A drone's spray head hangs at the end of this boom. Measure from the bottom of the hinge root's socket, which is 12.2 mm in bore and 26 mm deep. The spray head's elbow has an equal bore that ends at 439.5 mm, and its upright axis lies at 433.5 mm. Horizontal 2.5 mm pins, parallel to each other, cross the root at 17 mm and the elbow at 433.5 mm, and must keep the head plumb. The whole boom weighs 0.22 kg, most of it at the far end, and must stand landings at three times its weight. Hose and lead are tied along the outside. The surroundings are pesticide mist and propeller wash. 300 a year.

Weight at the end of a long arm matters more here than strength, so I take the thinnest tube that stays stiff: 12 x 1 mm in 6061, about 41 g. The liquid runs in a separate hose, so the bore stays dry and needs no seals.

With all 0.22 kg at the end and three times its weight, the root sees at most 2.9 N m. A section modulus of 88 mm³ makes that 33 MPa. At rest the end droops by little more than 1 mm.

The tube is sawn to 439.5 mm, so it meets the bottom of both sockets, and anodised. It enters them with 0.2 mm of play, which leaves room for adhesive. Two 2.5 mm cross holes, 17 mm from one end and 6 mm from the other, are drilled parallel in one setting. They lie level, near the neutral axis of the boom's bending, and set the spray head upright.

The model, in CadQuery:

```python
"""Boom tube."""

import math
import cadquery as cq

LEAN = 12
SKID_X = 260
FOOT_R = 12
BAR_Z = 120
BOOM_D = 12
BOOM_WALL = 1
NOZZLE_X = 708
BOOM_PIN = 19
BOOM_SEAT = 18
CLOCK_D = 2.5
ROOT_CLOCK = 35
BOOM_PAST = 6


def sin(degrees):
    return math.sin(math.radians(degrees))


def cos(degrees):
    return math.cos(math.radians(degrees))


def leg_x(z):
    return SKID_X - (z - FOOT_R) * sin(LEAN) / cos(LEAN)


PIN_X = leg_x(BAR_Z) + BOOM_PIN / cos(LEAN)
BOOM_L = NOZZLE_X + BOOM_PAST - PIN_X - BOOM_SEAT

cross_holes = (
    cq.Workplane("XZ")
    .pushPoints([(0, ROOT_CLOCK - BOOM_SEAT), (0, BOOM_L - BOOM_PAST)])
    .circle(CLOCK_D / 2)
    .extrude(BOOM_D, both=True)
)

result = (
    cq.Workplane("XY")
    .circle(BOOM_D / 2)
    .circle(BOOM_D / 2 - BOOM_WALL)
    .extrude(BOOM_L)
    .cut(cross_holes)
)
```
